Three nested compression springs balance a robot's arm by pulling on a rod. We need the piece that passes their force to the rod's end.

Measure from the rod's end face, away from the pulled end. The rod is 50.8 mm thick, with an M24 thread in its end.

| Spring | Outside / inside | Bears at | Greatest load |
|---|---|---|---|
| Outer | 268 / 224 mm | 14 mm | 14 kN |
| Middle | 212 / 176 mm | 8 mm | 10 kN |
| Inner | 164 / 136 mm | 2 mm | 6 kN |

All must stay centred. The barrel's bore is 280 mm, and the rod has its own guide, so nothing should rub there. With the arm upright, a lid comes to 32 mm; it has a 100 mm hole in its middle, which a cap closes at 48 mm. The force swings with every arm movement, for years of three-shift work. Dry inside, lightly oiled. Quantity: 1,500 yearly.

The piece is a stepped disc that carries 30 kN from three rings to one central screw. Every surface is round about one axis, so it is turned, from C45.

Each spring gets its own flat seat and a pilot 2 mm smaller than its inside: 222, 174 and 134 mm. The steps also thicken the disc toward the middle, where bending is greatest.

The rim is 270 mm across and clears the barrel by 5 mm a side. It is 16 mm thick. If the whole disc were that thin, 0.83 kN m across a diameter on 245 × 16² / 6 = 10.5 cm³ would average 79 MPa, so the real one has ample margin for fatigue.

A 51 mm socket, 8 mm deep, centres the disc on the rod. A 25 mm hole lets an M24 screw clamp it through 30 mm. The back then stays 2 mm short of the lid, and the screw's head dips into the lid's hole. The head is 15 mm high and ends at 45 mm, 3 mm short of the cap, so it goes in without a washer.

CAD program (CadQuery, mm):

```python
"""Piston. Its axis is z, which points away from the rod's pulled end; the rod's end face lies at z = 555."""

import cadquery as cq

LEAD = 1  # lead-in chamfer
CLEAR_HOLE = {4: 4.5, 5: 5.5, 6: 6.6, 8: 9, 10: 11, 12: 13.5, 16: 17.5, 24: 25}
ROD = 50.8
ROD_TO = 555
PISTON = 270
PISTON_THICK = 30
PISTON_SEAT = 569
SPRINGS = [(22, 268), (18, 212), (14, 164)]  # wire, outer
SPRING_STEP = 6  # each spring bears on the piston that much nearer the pulled end than the next larger

PISTON_PILOTS = [(outer - 2 * wire - 2, PISTON_SEAT - k * SPRING_STEP) for k, (wire, outer) in enumerate(SPRINGS)]
PILOT_ENDS = [seat for _, seat in PISTON_PILOTS[1:]] + [ROD_TO - 8]

piece = (
    cq.Workplane("XY", origin=(0, 0, PISTON_SEAT))
    .circle(PISTON / 2)
    .extrude(ROD_TO + PISTON_THICK - PISTON_SEAT)
    .edges("%CIRCLE")
    .chamfer(2)
)

for (across, seat), end in zip(PISTON_PILOTS, PILOT_ENDS):
    pilot = (
        cq.Workplane("XY", origin=(0, 0, end))
        .circle(across / 2)
        .extrude(seat - end)
        .faces("<Z")
        .edges()
        .chamfer(2)
    )
    piece = piece.union(pilot)

result = (
    piece.faces("<Z")
    .workplane()
    .cboreHole(CLEAR_HOLE[24], ROD + 0.2, 8)
    .edges("%CIRCLE")
    .edges(cq.selectors.RadiusNthSelector(0))
    .chamfer(LEAD)
    .faces("<Z")
    .edges(cq.selectors.RadiusNthSelector(0))
    .chamfer(LEAD)
)
```
